This part holds a soldering iron upright and lets it float 3 mm upward when its tip meets a circuit board. The iron has a 14 mm ferrule, 22 mm long, with a flat 6 mm from its axis on the right that fixes the tip's direction; a 20 mm shoulder above it rests on the part. Two 6 mm shoulder screws hang from an arm 10 mm above, one 16 mm in front of the iron's axis and one 16 mm behind. They run in bronze bushes 10 mm across and 16 mm long, with 8.5 mm springs round them that, with the iron's weight, press down with about 9 N in all. A fixed M4 stop screw, 10 mm right of the axis and 18 mm behind it, ends the float and may then push with 136 N. The ferrule reaches 45 °C. Annual quantity: 60.

Three parallel bores must hold their spacing, or the float will bind. So I bore all three in one setting, in a clamp milled from 6061 plate and anodised.

The block is 26 x 48 x 16 mm. The height matches the bushes, which are pressed in over their full length. The ferrule's 14.1 mm bore lies midway between them, so while the iron floats, the board's push has no lever to tilt the clamp. The stop stands 20.6 mm off the iron's axis, though, and once it lands its 136 N tilts the clamp with 2.8 N·m. Each bush takes half of that, as about 130 N toward either end, or some 3 MPa, which bronze bears easily. Nearly 4 mm of metal remains between the bores, and 3 mm outside the bushes.

The block reaches 15 mm to the right of the iron but only 11 mm to the left. The extra width gives the stop screw a flat to land on. It also gives nearly 8 mm of M4 thread for a set screw, which bears on the ferrule's flat and so both grips the iron and fixes its direction. Each bore has a lead-in at the top, and the corners are rounded to 4 mm.

The model, in FreeCAD:

```python
"""Iron clamp. x points right, y back and z up. The iron's axis stands at x = 0, y = 10, and the block's underside lies at z = 75."""

import FreeCAD as App
import Part
from FreeCAD import Vector

DOWN = Vector(0, 0, -1)
LEFT = Vector(-1, 0, 0)
LEAD_IN = 0.5
JOINT_Y = 10
IRON_CLAMP = ((-11, 15), (-14, 34), (75, 91))
FERRULE_D = 14
FLOAT_PINS = [(0, JOINT_Y - 16), (0, JOINT_Y + 16)]


def drill(shape, point, way, d, depth):
    return shape.cut(Part.makeCylinder(d / 2, depth, point, way))


def seat(shape, point, way, d, depth):
    """A bore with a lead-in."""
    shape = drill(shape, point, way, d, depth)
    return shape.cut(Part.makeCone(d / 2 + LEAD_IN, d / 2, LEAD_IN, point, way))


def rounded(x, y, z, radius):
    block = Part.makeBox(x[1] - x[0], y[1] - y[0], z[1] - z[0], Vector(x[0], y[0], z[0]))
    uprights = [e for e in block.Edges if e.BoundBox.ZLength > 1]
    return block.makeFillet(radius, uprights)


x, y, z = IRON_CLAMP
clamp = rounded(x, y, z, 4)
clamp = seat(clamp, Vector(0, JOINT_Y, z[1]), DOWN, FERRULE_D + 0.1, z[1] - z[0])
for u, v in FLOAT_PINS:
    clamp = seat(clamp, Vector(u, v, z[1]), DOWN, 10, z[1] - z[0])
clamp = drill(clamp, Vector(x[1], JOINT_Y, sum(z) / 2), LEFT, 4, x[1])  # M4

result = clamp
Part.show(result)
```
